- Locates a detachable wing on a drone's pod and stops it from twisting about its main joiner tube.
- Datum: inner face of the wing's root rib, distances toward the pod.
- Root rib: aluminium, 6 mm thick, with an 8 mm hole; its far side can be reached with a screw and washer.
- Pod block: from 8 to 28 mm, with a 10.2 mm bore in line with that hole.
- Pod's end rib: from 2 to 8 mm, in front of the block, with a 14.6 mm hole on the same axis.
- An M4 lock screw enters the block from below at 18 mm and must keep the wing from sliding off.
- Load: 800 N across the pin when one lift rotor pulls alone.
- The wing is fitted by hand in the field, often.
- Two per aircraft, 200 a year.

Everything here is round and on one axis, so I turn it from 7075 bar.

The shaft is 10 mm, 0.2 mm under the block's bore, with a 1.5 mm lead-in for fitting by hand. It ends 27 mm from the rib and so uses 19 mm of the block.

A collar of 14 mm fills the 8 mm between root rib and block, and clears the hole in the pod's end rib by 0.3 mm all round. It stops the wing at the right depth, which brings the groove under the lock screw. The groove is 4.6 mm wide and 7 mm across at its floor.

A spigot of 7.95 mm sits in the rib. It is 5.5 mm long, shorter than the rib is thick, so an M5 screw and washer clamp the rib against the collar. The spigot's ring round that thread has about 30 mm², and 800 N give 27 MPa of shear; the clamped collar takes the bending. The thread's hole ends about 4.5 mm before the groove, so the two don't weaken the same section.

CAD program (CadQuery, mm):

```python
"""Wing pin."""

import cadquery as cq

ROOT_X = 375
LOCK_X = 358
PITCH = {2.5: 0.45, 3: 0.5, 4: 0.7, 5: 0.8, 6: 1, 10: 0.75, 36: 1}  # thread pitches by size: coarse, but for M10 and M36


def turned(*profile):
    """A solid of revolution about z, from (radius, z) corners."""
    return cq.Workplane("XZ").polyline(profile).close().revolve(360, (0, 0, 0), (0, 1, 0))


def sleeve(outside, bore, z0, z1):
    return cq.Workplane("XY", origin=(0, 0, z0)).circle(outside / 2).circle(bore / 2).extrude(z1 - z0)


PIN_D, PIN_L, PIN_GROOVE, PIN_COLLAR, PIN_SPIGOT = 10, 27, 7, (14, 8), (8, 5.5)
GROOVE_Z, GROOVE_W, PIN_LEAD, PIN_THREAD, PIN_PLAY = ROOT_X + 1 - LOCK_X, 4.6, 1.5, 13, 0.05


def make_wing_pin():
    """Its spigot sits in the root rib; its collar stops on the pin block, which puts the groove over the lock screw."""
    r, collar, spigot, seat = PIN_D / 2, PIN_COLLAR[0] / 2, (PIN_SPIGOT[0] - PIN_PLAY) / 2, -PIN_SPIGOT[1]
    return (
        turned((0, seat), (spigot - 0.3, seat), (spigot, seat + 0.3), (spigot, 0), (collar, 0), (collar, PIN_COLLAR[1] - 0.5), (collar - 0.5, PIN_COLLAR[1]),
               (r, PIN_COLLAR[1]), (r, PIN_L - PIN_LEAD), (r - PIN_LEAD, PIN_L), (0, PIN_L))
        .cut(sleeve(PIN_D + 1, PIN_GROOVE, GROOVE_Z - GROOVE_W / 2, GROOVE_Z + GROOVE_W / 2))
        .cut(tap_hole(5, PIN_THREAD).translate((0, 0, seat)))
    )


def tap_hole(size, depth):
    """A blind tapped hole along +z, with its core hole three pitches deeper."""
    core, floor = (size - PITCH[size]) / 2, depth + 3 * PITCH[size]
    return turned((0, 0), (size / 2, 0), (size / 2, depth), (core, depth), (core, floor), (0, floor + 0.6 * core))


result = make_wing_pin()
```
